Design the stand that carries a whole bench microscope; 2,000 a year. x runs rearward from the optical axis, y left, z up from the bench.

- Head: ring dovetail, 34 mm across at z 286, 42 mm at z 279, clamped from the side. Its eyepieces reach forward to x -160.
- Nosepiece: under z 280, four M3 on radius 27.5.
- Lamp collector: on z 64.5, 36 mm spigot, three M3 on radius 22.
- Focus sleeve: 15.97 mm, crosswise at x 142, z 67.
- Focus guide: under z 165.3, two M4 at x 146, y ±15. The stage's 40 mm wide pad reaches it between z 81 and 162.
- Throat cover: z 168, two M3 at x 110, y ±8.
- Floor plate: z 5.5, M3 at (-40, ±27.5), (48, ±34.5), (209, ±71); M4 earth at (20, 33.5).
- Right side openings: dimmer, x 65 to 95, to z 18; trim insert, x 147 to 179, to z 40, held by two countersunk M2.5 at x 141.5 and 184.5, z 15.5.
- Rear: mains inlet, 56 mm wide, to z 45.
- Deck vent: under a glued grille, 54 mm crosswise by 23 mm, centred on x 76, y 0. The condenser lift's 3 mm stop pin comes down on it at x 77, y 0.

Load: 100 N down on the head.

One A380 die casting holds head, nosepiece and collector in line without joints, and the volume carries a die. The base has 4 mm walls and is open below for its core. The arm is an upside-down U, open at its throat and front, so a slide can form it. Outer sides have 0.6 degrees of draft.

Near x = 60 the arm's two walls are 3.4 mm thick and 26 mm deep. They see 100 x 60 / (2 x 3.4 x 26² / 6) = 8 MPa, with the roof left out. That is with the load on the optical axis. With it on the eyepieces' ends, at x -160, the walls just behind the head's seat, near x = 33, are 3.1 mm thick and 22 mm deep and see 100 x 193 / (2 x 3.1 x 22² / 6) = 39 MPa. A380 yields at about 160 MPa, so the arm holds.

Seats and bores are machined after casting. The head's opening is milled 42.4 mm wide and 3 mm off centre, then undercut. That leaves two lugs: the dovetail drops in, slides under them and is clamped by an M3 screw opposite. Two rear wings reach the floor screws at y ±71. A 44 mm wide window lets the stage's pad through.

CAD program (build123d, mm):

```python
"""Stand."""

from collections import namedtuple
from math import copysign, cos, degrees, radians, sin, tan
from build123d import *

FOOT_H, SHEET, WALL = 4, 1.5, 4
EDGE_R, HALF_W, DRAFT = 1.8, 42.5, 0.0105  # the stand's edge radius, its half width at its foot, and its draft of 0.6 degrees
DECK_Z, LEDGE_Z, NOSE_Z, ARM_Z = 65, 168, 280, 286
FOCUS_X, FOCUS_Z = 142, 67
COARSE_PITCH = {2: 0.4, 2.5: 0.45, 3: 0.5, 4: 0.7, 5: 0.8, 6: 1}
FLANK = tan(radians(30))
UP = (0, 0, 1)
DOWN = (0, 0, -1)
LEFT = (0, 1, 0)
CUT, KEEP, SIDES = Mode.SUBTRACT, Mode.INTERSECT, (-1, 1)
Bore = namedtuple("Bore", "at way d depth kind pitch")


def facing(at, way):
    return Plane(at, z_dir=way).location


def polar(r, angle, *z):
    return (r * cos(radians(angle)), r * sin(radians(angle)), *z)


def mirrored(half):
    """An outline from its half on one side of the first axis."""
    return half + [(p[0], -p[1], *p[2:]) for p in half[::-1] if p[1]]


def oblong(u0, u1, v0, v1, r=0):
    return [(u0, v0, r), (u1, v0, r), (u1, v1, r), (u0, v1, r)]


def outline(points):
    """A sketch from corners (u, v) or (u, v, radius); a list among them is a spline on from the corner before."""
    with BuildSketch() as sketch:
        with BuildLine():
            last = points[0]
            for p in [*points[1:], points[0]]:
                run = p if isinstance(p, list) else [p]
                if run[-1][:2] != last[:2]:
                    (Spline if run is p else Line)(*[q[:2] for q in (last, *run)])
                last = run[-1]
        make_face()
        for u, v, *r in [p[-1] if isinstance(p, list) else p for p in points]:
            if any(r):
                fillet(sketch.vertices().sort_by_distance((u, v, 0))[0], r[0])
    return sketch.face()


def slab(points, start, end, plane=Plane.XY, mode=Mode.ADD, taper=0):
    face = outline(points)
    if taper:
        small = Face(face.outer_wire().offset_2d(-abs(end - start) * tan(radians(taper))))
        loft([plane.offset(start) * face, plane.offset(end) * small], ruled=True, mode=mode)
    else:
        extrude(plane.offset(start) * face, end - start, plane.z_dir, mode=mode)


def blend(lower, start, upper, end, plane=Plane.XY, mode=Mode.ADD):
    loft([plane.offset(start) * outline(lower), plane.offset(end) * outline(upper)], ruled=True, mode=mode)


def spin(profile, at=Pos(), mode=Mode.ADD):
    add(at * Solid.revolve(Plane.XZ * outline(profile), 360, Axis.Z), mode=mode)


def post(at, way, r0, r1, length, mode=Mode.ADD):
    spin([(0, 0), (r0, 0), (r1, length), (0, length)], facing(at, way), mode)


def lug(at, angle, r0, r1, length, mode=Mode.ADD):
    """A drafted screw boss along z that runs into the wall which lies toward angle."""
    root = Plane(Vector(at) + (0, 0, length), x_dir=polar(1, angle, 0), z_dir=(0, 0, -length))
    extrude(root * outline(oblong(-r1, 20, -r1, r1, r1 - 0.1)), abs(length), taper=degrees((r1 - r0) / abs(length)), mode=mode)


def bores(places, way, d, depth, kind="drill", pitch=0):
    """Holes of one size; kind is drill, flat, ream, tap, sink (90 degrees), mill or back (faced from behind)."""
    return [Bore(Vector(p), Vector(way).normalized(), d, depth, kind, pitch or COARSE_PITCH.get(d)) for p in places]


def level(points, z):
    return [(x, y, z) for x, y in points]


def drill(holes):
    tools = []
    for h in holes:
        plane = Plane(h.at, z_dir=h.way)
        tools.append(Solid.make_cone(h.d / 2, 0, h.d / 2, plane) if h.kind == "sink" else Solid.make_cylinder(h.d / 2, h.depth, plane))
        if h.kind == "tap":
            tools[-1] += Solid.make_cylinder(round(h.d - h.pitch, 2) / 2, h.depth + 2.5 * h.pitch, plane)
    for tool in tools:
        add(tool, mode=CUT)


def half_width(z):
    return HALF_W - DRAFT * (z - FOOT_H)


BACK_LINE = [(222, 55), (217.5, 120), (213.5, 152), (207, 188)]
CROWN = [(201, 184), (177, 217.5), (154, 240.5), (124, 260), (95, 271.5), (60, 279.5), (26, 283), (-4, 284), (-30, 283.5), (-48, 282)]
THROAT = [(0, 263), (33, 260.5), (60, 253.5), (84.5, 241), (110, 219.5), (128.5, 194), (138, 168)]
SHOULDER = [(140, 108, 14), (106, 90, 30), (100, 60.5, 9), (-51.5, 40, 32), (-54, FOOT_H)]
STAND_SIDE = [(212, FOOT_H), (205.5, 176), CROWN, (-47.8, 264, 9), (-30, 263.7), THROAT, *SHOULDER]
WING_X, WING = 198, [(85.5, FOOT_H), (84, 50), (79.5, 88), (70, 125), (59, 152), (51, 170), (45, 178.5), (37, 184)]
WING_ROOM = [(81.5, 0), (80, 50), (75.5, 87.5), (66, 124), (55.3, 151), (50, 165)]
ROOM_SIDE = [(220.1, 0), [(218, 55), (213.5, 120), (209.5, 151.5), (206.5, 165)], (144, 165), (143, 106, 14), (109, 88, 28), (103, 57, 9),
             (-47.7, 36.5, 28), (-50.3, 0)]
COLUMN_X, COLUMN_HALF, CEILING_Z = 96, 38, 165
FEET = [(x, s * y) for x, y in ((-40, 27.5), (209, 71)) for s in SIDES]
FLOOR_BOSSES, BOND_AT = FEET + [(48, s * 34.5) for s in SIDES], (20, 33.5)
NOSE_SCREWS, GUIDE_SCREWS, COVER_SCREWS = [polar(27.5, 45 + 90 * k) for k in range(4)], [(146, -15), (146, 15)], [(110, -8), (110, 8)]
INSERT_X, INSERT_TOP, INSERT_SCREWS = (147, 179), 40, [(141.5, 15.5), (184.5, 15.5)]
CLAMP_Z, COLLECTOR_Z, SPOT_FACE = 283, 64.5, 0.3
SOCKET_R, SOCKET_SHIFT = 17, 3  # the head's dovetail drops in off centre, and the clamp screw pushes it under two lugs
UNDER_DECK, COLLECTOR_SCREWS = 59, [polar(22, 120 * k) for k in range(3)]
STAND_HOLES = [
    *bores([(0, -SOCKET_SHIFT, ARM_Z)], DOWN, 42.4, 7.5, "mill"), *bores([(0, 10, ARM_Z)], DOWN, 24, 7.5, "mill"), *bores([(0, 0, NOSE_Z)], DOWN, 64, 2, "back"),
    *bores(level(NOSE_SCREWS, ARM_Z), DOWN, 6, 3.2, "flat"), *bores(level(NOSE_SCREWS, ARM_Z), DOWN, 3.4, 7),
    *bores([(0, 0, UNDER_DECK)], UP, 36, 7, "mill"), *bores([(0, 0, COLLECTOR_Z)], UP, 52, 2, "back"), *bores(level(COLLECTOR_SCREWS, UNDER_DECK), UP, 3.4, 7),
    *bores(level(FLOOR_BOSSES, FOOT_H + SHEET), UP, 3, 8, "tap"), *bores([(*BOND_AT, FOOT_H + SHEET)], UP, 4, 9, "tap"),
    *bores(level(GUIDE_SCREWS, CEILING_Z), UP, 14, SPOT_FACE, "flat"), *bores(level(GUIDE_SCREWS, CEILING_Z), UP, 4.5, 4), *bores(level(COVER_SCREWS, CEILING_Z), UP, 3, 3.5, "tap"),
    *bores([(FOCUS_X, -HALF_W, FOCUS_Z)], LEFT, 16, 2 * HALF_W, "ream"),
    *bores([(0, -40, CLAMP_Z - 1)], LEFT, 7.5, 1.6, "flat"), *bores([(0, -40, CLAMP_Z)], LEFT, 4.6, 8.5, "flat"), *bores([(0, -31.5, CLAMP_Z)], LEFT, 3, 7.5, "tap"),
    *[h for x, z in INSERT_SCREWS for d, kind in ((5.6, "sink"), (2.9, "drill")) for h in bores([(x, -half_width(z), z)], LEFT, d, 4, kind)]]


def plinth(nose, half, back):
    """The deck in plan: round in front, and widening to the rear for the slide's draft."""
    return mirrored([(-nose, half - DRAFT * nose, half - 1.5), (back, half + DRAFT * back)])


def wings(edge):
    return [edge[0], edge[1:], (-edge[-1][0], edge[-1][1]), [(-y, z) for y, z in edge[-2::-1]]]


def tapered(half0, z0, half1, z1, r=0):
    return [(-half0, z0), (half0, z0), (half1, z1, r), (-half1, z1, r)]


def stand_room():
    with BuildPart() as room:
        slab(wings(WING_ROOM), 190, 230, Plane.YZ)
        slab([(WING_X + 3.5, 0), (230, 0), (230, 170), (WING_X + 5.7, 170)], -90, 90, Plane.XZ, KEEP)
        slab(tapered(half_width(0) - WALL, 0, half_width(170) - WALL, 170), -60, 230, Plane.YZ)
        slab(ROOM_SIDE, -90, 90, Plane.XZ, KEEP)
        blend(plinth(36, 34.5, 120), 30, plinth(34, 33.8, 120), UNDER_DECK)
        blend(oblong(COLUMN_X + 3, 150, -34.8, 34.8), 50, oblong(COLUMN_X + 4.3, 150, -33.5, 33.5), CEILING_Z)
        for at in level(FLOOR_BOSSES, FOOT_H + SHEET):
            lug(at, 180 if at[0] < 0 else copysign(90, at[1]), 3, 4.6, CEILING_Z, CUT)
        lug((*BOND_AT, FOOT_H + SHEET), 90, 4, 4.6, UNDER_DECK, CUT)
        for s in SIDES:
            blend(oblong(203.7, 206.5, s * 39, s * 49.5), CEILING_Z - 1, oblong(204, 206.2, s * 39.3, s * 43), 175)
    return room.part


def arm_channel():
    with BuildPart() as channel:
        blend(tapered(38.8, 160, 37.5, 285), -60, tapered(35.7, 160, 34.4, 285), 210, Plane.YZ)
        slab([(-60, LEDGE_Z - 2), (205, LEDGE_Z + 0.8), [(198, 182.5), (174.5, 215.5), (152, 238), (122.5, 257.2), (94, 268.5), (60, 276.3), (32, 279.1)], (-60, 280.1)],
             -45, 45, Plane.XZ, KEEP)
    return channel.part


def stand_outside():
    side_edges = lambda piece, y: [e for e in piece.edges() if abs(e.center().Y) > y and e.center().Z > FOOT_H + 1]
    with BuildPart() as wing:
        slab(wings(WING), 190, 230, Plane.YZ)
        slab([(224, FOOT_H), BACK_LINE, (WING_X + 2, BACK_LINE[-1][1]), (WING_X, FOOT_H)], -90, 90, Plane.XZ, KEEP)
        fillet(side_edges(wing, 50), EDGE_R)
    with BuildPart() as body:
        slab(tapered(HALF_W, FOOT_H, half_width(290), 290), -60, 230, Plane.YZ)
        slab(STAND_SIDE, -90, 90, Plane.XZ, KEEP)
        fillet(side_edges(body, 30), EDGE_R)
        add(wing.part)
        for s in SIDES:  # coves where the wings leave the column
            cove = lambda x, y, r: [(x + 1, s * (y - 1)), (x - r - 1, s * (y - 0.2)), (x, s * y, r), (x + 0.2, s * (y + r + 1))]
            blend(cove(WING_X, HALF_W, 7), FOOT_H, cove(WING_X + 1.85, half_width(174), 4), 174)
    return body.part


holes = STAND_HOLES

with BuildPart() as column:
    slab(mirrored([(COLUMN_X, COLUMN_HALF + 0.2, 3), (150, COLUMN_HALF + 0.8)]), 50, LEDGE_Z + 2)
    slab([(90, LEDGE_Z - 0.45), (155, LEDGE_Z + 0.25), (155, 180), (90, 180)], -45, 45, Plane.XZ, CUT)
with BuildPart() as stand:
    add(stand_outside())
    blend(plinth(45, 40, 110), 30, plinth(37.5, 37, 110), DECK_Z + 2)
    slab([(-50, DECK_Z - 50 * DRAFT), (COLUMN_X + 4, DECK_Z + 100 * DRAFT), (COLUMN_X + 4, 70), (-50, 70)], -45, 45, Plane.XZ, CUT)
    add(column.part)
    post((0, 0, NOSE_Z + 1), UP, 32.2, 32, ARM_Z - NOSE_Z - 1)
    add(stand_room(), mode=CUT)
    add(arm_channel(), mode=CUT)
    slab(oblong(-22, 22, 67.5, 162, 2), COLUMN_X - 1, COLUMN_X + 5, Plane.YZ, CUT, 2)  # window for the stage bracket
    for s in SIDES:  # the vent, with a bridge that bears the lift's stop pin
        slab(oblong(68, 84, s * 13 - 9, s * 13 + 9, 7), 58, 68, mode=CUT, taper=2)
    for x0, x1, top in ((65, 95, 18), (*INSERT_X, INSERT_TOP)):  # notches for the dimmer wheel and the insert
        slab([(x0 - 0.2, FOOT_H), (x1 + 0.2, FOOT_H), (x1 - 0.2, top, 1), (x0 + 0.2, top, 1)], 38, 45, Plane.XZ, CUT)
    slab(tapered(28, FOOT_H, 27.3, 45, 2), 215, 230, Plane.YZ, CUT)  # notch for the mains inlet
    if holes:
        post((0, 0, ARM_Z), DOWN, SOCKET_R, SOCKET_R + 6.5 * FLANK, 6.5, CUT)  # undercuts the lugs
    drill(holes)

result = stand.part
```
